- The fixed part of a small outrunner motor: it joins stator and bearings to a flat arm. 4,000 a year.
- Datum: the arm's upper face on the motor's axis; heights upward, in mm.
- Four M3 screws come up through the arm to height 3.0, at 45° to it, alternately at radius 8 and 9.5.
- Two bearings, 5 × 9 × 3, at heights 0.3 to 3.3 and 5.9 to 8.9. The lower one takes 11.2 N upward.
- Stator: 10.6 bore, core from 4.2 to 10.2, coils down to 3.5.
- A 29 mm bell turns outside, its lower edge at 2.3. The steel ring in it is 25.4 mm inside, and the magnets, from 3.9 up, 23.36 mm. The bell's hub turns above 9.8.
- Three phase wires, 1.3 in diameter, run from under the coils toward the arm's root, to the speed controller on the arm, and must not touch the bell.
- Torque 0.147 N m at peak. Outdoors, with heat from the coils.

Bearings and stator must share one axis to keep a thin air gap, so I turn the base from 7075 bar and mill only the holes and the wire way.

Both bearing seats are bored to 8.99 mm for a press fit. Between them stays a shoulder with an 8 mm bore, 2.6 mm long. Thrust pushes the lower bearing up against it, so no glue carries the lift.

The boss is 10.56 mm across, which leaves 0.02 mm a side for adhesive in the stator and a wall of nearly 0.8 mm round the upper bearing. A 12 mm step at height 4.2 sets the core's height.

The flange is 1.9 mm thick under the bell, 0.4 mm clear of it. Inside 23 mm it rises to 3.1 mm, so that the M3 threads hold 3 mm of screw. The wires drop through a 5.5 mm hole and leave by a groove 1.4 mm deep. The 0.5 mm left over it is a roof that keeps them off the turning bell.

CAD program (CadQuery, mm):

```python
"""Motor base. The phase wires drop through the hole under the coils, and leave toward -x between the flange and the arm."""

import math
import cadquery as cq

MOTOR_CROSS = (16, 19)  # the standard 16 x 19 motor mount, M3
BELL_D = 29
STATOR_Z = 4.2
FLANGE_H, BASE_PAD_D, BASE_PAD_H, BASE_STEP_D, BOSS_D, BOSS_TOP = 1.9, 23, 3.1, 12, 10.56, 9.2
WIRE_WAY_W, WIRE_WAY_H, WIRE_HOLE_AT = 5.5, 1.4, 9.25  # its roof keeps the phase wires off the bell
BEARING_OD = 9
BEARING_W = 3
BASE_BORE = 8
BEARING_SEAT = BEARING_OD - 0.01  # N7
SHIM_T = 0.3  # nominal shim between the shaft's clip and the lower bearing; others are picked to take up the end play, but the seat stays as drawn
BEARING_Z = (SHIM_T, 5.9)
LEAD_IN = 0.3
MOTOR_HOLES = [(MOTOR_CROSS[k % 2] / 2 * math.cos(math.radians(45 + 90 * k)), MOTOR_CROSS[k % 2] / 2 * math.sin(math.radians(45 + 90 * k))) for k in range(4)]


def turned(profile):
    """The half section (radius, height) of a round piece."""
    return cq.Workplane("XZ").polyline(profile).close()


BASE_OUTSIDE = [(BOSS_D / 2 - LEAD_IN, BOSS_TOP), (BOSS_D / 2, BOSS_TOP - LEAD_IN), (BOSS_D / 2, STATOR_Z), (BASE_STEP_D / 2, STATOR_Z), (BASE_STEP_D / 2, BASE_PAD_H),
                (BASE_PAD_D / 2, BASE_PAD_H), (BASE_PAD_D / 2, FLANGE_H), (BELL_D / 2, FLANGE_H), (BELL_D / 2, 0)]
BASE_UPPER_SEAT = [(BEARING_OD / 2 + 0.2, BOSS_TOP), (BEARING_SEAT / 2, BOSS_TOP - LEAD_IN), (BEARING_SEAT / 2, BEARING_Z[1]), (BASE_BORE / 2, BEARING_Z[1])]
BASE_LOWER_SEAT = [(BEARING_OD / 2 + LEAD_IN, 0), (BEARING_SEAT / 2, LEAD_IN), (BEARING_SEAT / 2, BEARING_Z[0] + BEARING_W), (BASE_BORE / 2, BEARING_Z[0] + BEARING_W)]

wire_hole = cq.Workplane("XY").center(-WIRE_HOLE_AT, 0).circle(WIRE_WAY_W / 2).extrude(BASE_PAD_H)
wire_way = (
    cq.Workplane("XY")
    .center(-WIRE_HOLE_AT - BELL_D / 2, 0)
    .box(BELL_D / 2, WIRE_WAY_W, WIRE_WAY_H, centered=(False, True, False))
)

result = (
    turned(BASE_OUTSIDE + BASE_LOWER_SEAT + BASE_UPPER_SEAT[::-1])
    .revolve(360, (0, 0, 0), (0, 1, 0))
    .cut(wire_hole)
    .cut(wire_way)
    .copyWorkplane(cq.Workplane("XY", origin=(0, 0, BOSS_TOP)))
    .pushPoints(MOTOR_HOLES)
    .hole(3)
)
```
